The base closes a pocket scale (200,000 a year) from below and carries its works. Origin: middle of the underside; x right, y rear, z up (mm).
- Housing, 99x162: 2 mm screws from below at x ±40, y 0 and ±75.5, into bosses ending at z 3.6. Its gate leaves a stub 6 mm wide on the spine side at y −15.
- Overload pillars land at x ±40, y −19.5 and 60.5, z 3.6.
- Weighing plate (30 N in misuse): 2 mm screws at x ±31, y 9.5 and 31.5, seats z 6.3. Tools must reach (20, 17.5), (20, 23.5), (−20, 20.5).
- Two AAA cells (10.5x44.5) along x at y 51.6 and 62.4, z 6.65. Contacts 0.3 thick, 6 high, backs at x ±25.5: left 19.8 wide, right two of 9.
- Battery door 52x24x1.2 at y 57: tongues x ±15 in front, catch behind.
- Cover: hinge axis x −50.5, z 10.15; 12 mm knuckles at y ±45; 1.5 mm pins; spines meet at z 13.
- Feet, 8 mm: x ±38, y ±65.
- Circuit board, held by the housing: underside z 5.6, to be backed under the power key at (24.5, −59.5).

The base has to join a housing, a cover, a weighing plate and a battery in one piece, so I mould it in ABS. The floor is 1.8 mm, stiffened by 1 mm ribs 1.5 mm high, and runs 1.5 mm past the housing as a book's edge.

The bay opens downward for the door. Its roof is at 11.9 mm, the top of a 10.5 mm cell at z 6.65, and its wall ends at 13 mm. T-slots open from below take the contacts, so they push straight in.

Bosses for the plate are 4.6 mm across with 1.6 mm pilots. Cups sink the case screws' heads into the floor. A 6.5 mm wide slot reaches both load cell screws, and a 3 mm hole the third point.

At each hinge, lugs 7.8 mm long at the root stand on both sides of a 12.4 mm notch, which leaves the knuckle 0.2 mm at each end. Gussets 1.2 mm thick behind the lugs carry the cover's pull into the floor. Slides form the pin holes of the outer lugs. In each inner lug the pin's tip lies in two half beds, one open upward and one downward, which the mould's halves form without a slide.

The model, in FreeCAD:

```python
"""Base."""

import math

import FreeCAD as App
import Part
from FreeCAD import Vector

WIDTH, LENGTH, DECK = 99, 162, 13
WALL, RIB, DRAFT = 1.5, 1, 1
FLOOR = 1.8
OVERHANG = 1.5
EDGE_R = 0.8
CORNER_R = 2
SPINE_R = 5.5
SPINE_LEAN = 2
COVER_H = 8  # shut, it clears the pan by 1.2
FOOT_D, FOOT_H, FOOT_SINK = 8, 1.5, 0.8
FEET = [(x, y) for x in (-38, 38) for y in (-65, 65)]
LIFT = FOOT_H - FOOT_SINK
RIB_TOP, RIBS_X, RIBS_Y = 3.3, (-40, 0, 40), (-59.5, -25, 0)
GATE_Y, GATE_W, GATE_ROOM = -15, 6, 0.5  # the housing's gate, whose stub stands in a pocket of the spine behind the pan
HINGE_X, HINGE_Y = -50.5, 45
HINGE_Z = (DECK + COVER_H - LIFT) / 2  # the open cover lies flat on the table
KNUCKLE_R, KNUCKLE_L, LUG_L, LUG_RAMP, HINGE_PLAY = 2, 12, 8, 3, 0.2
GUSSET_T, GUSSET_STEPS, GUSSET_YS = 1.2, ((3, 11.3), (7.7, 5)), (-11, -7, 7, 11)  # reach and height of the ribs behind the lugs
NOTCH_Z = HINGE_Z - KNUCKLE_R - 0.3
PIN_D = 1.5
PIN_BORE = 1.7
PIN_Y = 57
BED_L = 2  # its tip lies in two half beds of the inner lug
CONSOLE_Y = -59.5
KEYS_X = 24.5
KEY_PLAY = 0.2
STEM_D = 2
BOARD_T = 1.6
BOARD_TOP = 7.2
BOARD_Z = BOARD_TOP - BOARD_T
CASE_SCREWS = [(x, y) for x in (-40, 40) for y in (-75.5, 0, 75.5)]
BOSS_D = 4.6
PILOT_D = 1.6
SCREW_HOLE = 2.2
CUP_D, CUP_TOP, HEAD_ROOM, HEAD_SEAT = 7, 3.6, 4.6, 2.2
PAN_Y = 20.5
PAN_TOP = 17.8
PAN_T = 0.4
CARRIER_T, CARRIER_TOP, SEAT_H = 1.5, PAN_TOP - PAN_T, 2.7
CELL_H = 6
CELL_HOLE_X = 20
CELL_HOLE_Y = 3
PLATE_T = 1.2
STANDOFFS = [(x, y) for x in (-31, 31) for y in (-11, 11)]
STANDOFF_H = 1.5
PAD_H = 1.2
ACCESS_D = 6.5
KEY_HOLE = 3
SEAT_Z = CARRIER_TOP - CARRIER_T - SEAT_H
PLATE_Z = SEAT_Z - CELL_H - PAD_H - PLATE_T
POSTS = [(x, y) for x in (-40, 40) for y in (-40, 40)]
BAY_Y, BAY_W, BAY_L, BAY_ROOF, BAY_WALL, BAY_FLANGE = 57, 48.2, 21.8, 11.9, 1.1, 2.6
AAA_Y = 5.4
AAA_Z = 6.65
CONTACT_X = 25.5
CONTACT_W = 9
CONTACT_H = 6
CONTACT_T = 0.3
GROOVE = 0.5
TAG_W = 2.5
DOOR_W = 52
DOOR_L = 24
DOOR_T = 1.2
DOOR_PLAY = 0.2
TONGUE_X = 15
TONGUE_W = 6
CATCH_W = 8
CATCH_L = 6
CATCH_LEAD = 0.6

X, Y, Z = Vector(1, 0, 0), Vector(0, 1, 0), Vector(0, 0, 1)


def both(value):
    return (-value, value)


def at(places, part):
    """Copies of the part at all the places."""
    return [part.translated(Vector(x, y, 0)) for x, y in places]


def rounded_outline(w, l, r, z):
    """A rectangle with rounded corners at height z."""
    arcs = [
        Part.makeCircle(r, Vector(i * (w / 2 - r), j * (l / 2 - r), z), Z, angle, angle + 90)
        for i, j, angle in ((1, 1, 0), (-1, 1, 90), (-1, -1, 180), (1, -1, 270))
    ]
    edges = []
    for arc, following in zip(arcs, arcs[1:] + arcs[:1]):
        edges += [arc, Part.makeLine(arc.Vertexes[-1].Point, following.Vertexes[0].Point)]
    return Part.Wire(edges)


def block(w, l, start, end, r=0, draft=DRAFT):
    """A block from height start up or down to end that narrows on its way."""
    inset = abs(end - start) * math.tan(math.radians(draft))
    if r:
        return Part.makeLoft(
            [rounded_outline(w, l, r, start), rounded_outline(w - 2 * inset, l - 2 * inset, r - inset, end)],
            True,
            True,
        )
    low, high = (0, inset) if end > start else (inset, 0)
    x1, y1 = w / 2 - low, l / 2 - low
    x2, y2 = w / 2 - high, l / 2 - high
    wedge = Part.makeWedge(-x1, min(start, end), -y1, -y2, -x2, x1, max(start, end), y1, y2, x2)
    return wedge.rotated(Vector(0, 0, 0), X, 90)


def post(d, start, end, draft=DRAFT):
    """A round post from height start up or down to end that narrows on its way."""
    h = abs(end - start)
    way = Z if end > start else -Z
    return Part.makeCone(d / 2, d / 2 - h * math.tan(math.radians(draft)), h, Vector(0, 0, start), way)


def slot(a, b, d, depth):
    """A slot of width d with its round ends about a and b."""
    along = (b - a).normalize() * (d / 2)
    side = depth.cross(b - a).normalize() * (d / 2)
    outline = [
        Part.LineSegment(a + side, b + side),
        Part.Arc(b + side, b + along, b - side),
        Part.LineSegment(b - side, a - side),
        Part.Arc(a - side, a - along, a + side),
    ]
    return Part.Face(Part.Wire([curve.toShape() for curve in outline])).extrude(depth)


def within_spine(height, inset):
    """All that lies more than inset inside the floor and the rounded spine."""
    left = -WIDTH / 2 + inset
    foot = left + (height - inset) * math.tan(math.radians(SPINE_LEAN))
    corners = [(left, height), (foot, inset), (WIDTH, inset), (WIDTH, height), (left, height)]
    profile = Part.makePolygon([Vector(x, -LENGTH, z) for x, z in corners])
    solid = Part.Face(profile).extrude(Vector(0, 2 * LENGTH, 0))
    corner = Vector(foot, 0, inset)
    return solid.makeFillet(
        SPINE_R - inset, [e for e in solid.Edges if e.CenterOfMass.distanceToPoint(corner) < 0.01]
    )


def book_board(height):
    """A floor with its overhanging, beaded edge and its half of the spine."""

    def beaded(edge):
        c = edge.CenterOfMass
        rim = abs(c.y) > LENGTH / 2 or c.x > WIDTH / 2
        return rim and c.z < height - 0.01 and not (c.x > 0 and 0.01 < c.z < FLOOR - 0.01)

    w, l = WIDTH + 2 * OVERHANG, LENGTH + 2 * OVERHANG
    board = Part.makeBox(w, l, height, Vector(-w / 2, -l / 2, 0))
    corners = [
        e for e in board.Edges if e.CenterOfMass.x > w / 2 - 0.01 and abs(e.CenterOfMass.z - height / 2) < 0.01
    ]
    board = board.makeFillet(CORNER_R, corners)
    board = board.common(within_spine(height, 0)).cut(within_spine(height, FLOOR)).removeSplitter()
    return board.makeFillet(EDGE_R, [e for e in board.Edges if beaded(e)])


def knuckle(z, root, length):
    """A hinge eye at height z that runs out into the spine at height root."""
    outer, inner = -WIDTH / 2, FLOOR - WIDTH / 2

    def tangent_angle(x, side):
        """Where the line from the root at x touches the eye."""
        dx, dz = x - HINGE_X, root - z
        return math.atan2(dz, dx) + side * math.acos(KNUCKLE_R / math.hypot(dx, dz))

    def on_eye(angle):
        return Vector(HINGE_X + KNUCKLE_R * math.cos(angle), -length / 2, z + KNUCKLE_R * math.sin(angle))

    start, end = tangent_angle(outer, 1), tangent_angle(inner, -1)
    eye = Part.Arc(on_eye(start), on_eye((start + end) / 2 + math.pi), on_eye(end)).toShape()
    sides = Part.makePolygon(
        [on_eye(end), Vector(inner, -length / 2, root), Vector(outer, -length / 2, root), on_eye(start)]
    )
    return Part.Face(Part.Wire([eye] + sides.Edges)).extrude(Vector(0, length, 0))


def pin_bed(y, way):
    """A bed in an inner lug that is open upward (1) or downward (-1); together they close round the pin."""
    pin = Vector(HINGE_X, y - BED_L / 2, HINGE_Z)
    return slot(pin, pin + Vector(0, 0, way * 2 * KNUCKLE_R), PIN_BORE, Vector(0, BED_L, 0))


bay_top, slot_top = BAY_ROOF + BAY_WALL, AAA_Z + CONTACT_H / 2
base = book_board(DECK)

# Lip that locates the housing, and floor ribs
lip = (
    block(WIDTH - 2 * WALL, LENGTH - 2 * WALL, FLOOR, RIB_TOP, draft=0)
    .cut(block(WIDTH - 2 * WALL, LENGTH - 2 * WALL - 2 * RIB, FLOOR, RIB_TOP, draft=0).translated(Vector(-RIB, 0, 0)))
    .common(within_spine(DECK, RIB))
)
long_ribs = at([(x, 0) for x in RIBS_X], block(RIB, LENGTH - 2 * WALL, FLOOR, RIB_TOP, draft=0))
cross_ribs = at(
    [(0, y) for y in (*RIBS_Y, *[PAN_Y + y for _, y in STANDOFFS[:2]])],
    block(2 * RIBS_X[-1], RIB, FLOOR, RIB_TOP, draft=0),
)
ribs = (
    long_ribs[0]
    .multiFuse(long_ribs[1:] + cross_ribs)
    .cut(at([(0, LENGTH / 2)], block(DOOR_W, LENGTH - 2 * BAY_Y + DOOR_L + 8, FLOOR, RIB_TOP, draft=0)))
)
base = base.fuse(lip).fuse(ribs)

# Bosses for the plate and under the overload posts, a post that backs the board under the keys, cups for the case screws, seats for the feet
for places, top, bottom in ((STANDOFFS, PLATE_Z + STANDOFF_H, 1), (POSTS, CUP_TOP, FLOOR)):
    places = [(x, PAN_Y + y) for x, y in places]
    base = base.fuse(at(places, post(BOSS_D, FLOOR, top)))
    base = base.cut(at(places, post(PILOT_D, top, bottom, DRAFT / 2)))
base = (
    base.fuse(at([(KEYS_X, CONSOLE_Y)], post(STEM_D, FLOOR, BOARD_Z - KEY_PLAY)))
    .fuse(at(CASE_SCREWS, post(CUP_D, FLOOR, CUP_TOP)))
    .cut(at(CASE_SCREWS, post(HEAD_ROOM, 0, HEAD_SEAT)))
    .cut(at(CASE_SCREWS, Part.makeCylinder(SCREW_HOLE / 2, CUP_TOP)))
    .cut(at(FEET, post(FOOT_D + 0.4, 0, FOOT_SINK)))
)

# Ways in for the tools: to the cell's screws, which free the weighing unit with its pan on, and to the stop screw
base = base.cut(
    slot(
        Vector(CELL_HOLE_X, PAN_Y - CELL_HOLE_Y, 0),
        Vector(CELL_HOLE_X, PAN_Y + CELL_HOLE_Y, 0),
        ACCESS_D,
        Vector(0, 0, FLOOR),
    )
).cut(Part.makeCylinder(KEY_HOLE / 2, FLOOR, Vector(-CELL_HOLE_X, PAN_Y, 0)))

# Pocket for the stub of the housing's gate
base = base.cut(at([(FLOOR - WIDTH / 2, GATE_Y)], block(2 * GATE_ROOM, GATE_W + 2, DECK, DECK - WALL - GATE_ROOM)))

# Battery bay, open from below, with the door's rebate
bay = [(0, BAY_Y)]
base = base.fuse(at(bay, block(DOOR_W + 4, DOOR_L + 4, FLOOR, BAY_FLANGE, 1)))
for width, top in ((BAY_W, bay_top), (2 * CONTACT_X, slot_top + BAY_WALL)):
    base = base.fuse(at(bay, block(width + 2 * BAY_WALL + 0.2, BAY_L + 2 * BAY_WALL + 0.2, FLOOR, top, 1, DRAFT / 2)))
base = base.cut(at(bay, block(BAY_W, BAY_L, 0, BAY_ROOF, 0, DRAFT / 2)))
base = base.cut(at(bay, block(DOOR_W + 2 * DOOR_PLAY, DOOR_L + 2 * DOOR_PLAY, 0, DOOR_T, 1)))

# T-slots for the link (left) and the two terminals (right), and niches for their tags
for side, y, width in ((-1, 0, CONTACT_W + 2 * AAA_Y), *[(1, y, CONTACT_W) for y in both(AAA_Y)]):
    base = base.cut(
        at([(side * (CONTACT_X - CONTACT_T / 2), BAY_Y + y)], block(GROOVE, width + 0.1, 0, slot_top, 0, DRAFT / 2))
    )
    base = base.cut(at([(side * (CONTACT_X - 1), BAY_Y + y)], block(2, width - 1.6, 0, slot_top, 0, DRAFT / 2)))
base = base.cut(at([(CONTACT_X + 0.5, BAY_Y + y) for y in both(AAA_Y)], block(2, TAG_W + 0.6, bay_top, slot_top)))

# Windows for the door's tongues and catch; the floor beyond them is their ledge
front, rear = BAY_Y - DOOR_L / 2 - DOOR_PLAY, BAY_Y + DOOR_L / 2 + DOOR_PLAY
lead = Part.makePolygon(
    [
        Vector(-(CATCH_W + 1) / 2, rear + CATCH_L + y, z)
        for y, z in ((0, 0), (CATCH_LEAD, 0), (0, 2 * CATCH_LEAD), (0, 0))
    ]
)
base = (
    base.cut(at([(x, front + 1) for x in both(TONGUE_X)], block(TONGUE_W + 1, 2, 0, RIB_TOP, draft=0)))
    .cut(at([(x, front - 1) for x in both(TONGUE_X)], block(TONGUE_W + 1, 2, FLOOR, RIB_TOP, draft=0)))
    .cut(at([(0, rear + CATCH_L / 2)], block(CATCH_W + 1, CATCH_L, 0, RIB_TOP, draft=0)))
    .cut(Part.Face(lead).extrude(Vector(CATCH_W + 1, 0, 0)))
    .cut(at([(0, rear + CATCH_L)], post(CATCH_W - 2, 0, FOOT_SINK)))  # for a fingernail
)

# Hinge lugs that run out into the spine, gussets behind them, a notch between them for the cover's knuckle, and the pin's seats
tip, half = HINGE_X - KNUCKLE_R, KNUCKLE_L / 2 + LUG_L
ramps = Part.Face(
    Part.makePolygon(
        [
            Vector(tip, half - LUG_RAMP, 0),
            Vector(tip, LUG_RAMP - half, 0),
            Vector(tip + LUG_RAMP, -half, 0),
            Vector(tip + 2 * LUG_RAMP, -half, 0),
            Vector(tip + 2 * LUG_RAMP, half, 0),
            Vector(tip + LUG_RAMP, half, 0),
            Vector(tip, half - LUG_RAMP, 0),
        ]
    )
).extrude(Vector(0, 0, DECK))
lugs = knuckle(HINGE_Z, DECK - 0.4, KNUCKLE_L + 2 * LUG_L).common(ramps)
low, high = [
    block(2 * reach, GUSSET_T, FLOOR, top, 0, DRAFT / 2).translated(Vector(FLOOR - WIDTH / 2, 0, 0))
    for reach, top in GUSSET_STEPS
]
gusset = low.fuse(high).common(within_spine(DECK, RIB))
notch_w = KNUCKLE_L + 2 * HINGE_PLAY
for y in both(HINGE_Y):
    base = base.fuse(at([(0, y)], lugs))
    base = base.fuse(at([(0, y + dy) for dy in GUSSET_YS], gusset))
    base = base.cut(Part.makeBox(8, notch_w, DECK, Vector(HINGE_X - 4, y - notch_w / 2, NOTCH_Z)))
for y in both(PIN_Y):
    base = base.cut(Part.makeCylinder(PIN_D / 2, 2 * LUG_L, Vector(HINGE_X, y - LUG_L, HINGE_Z), Y))
for way in both(1):
    for y in both(HINGE_Y - KNUCKLE_L / 2 - HINGE_PLAY - BED_L * (1 - way / 2)):
        base = base.cut(pin_bed(y, way))

result = base.removeSplitter()
Part.show(result)
```
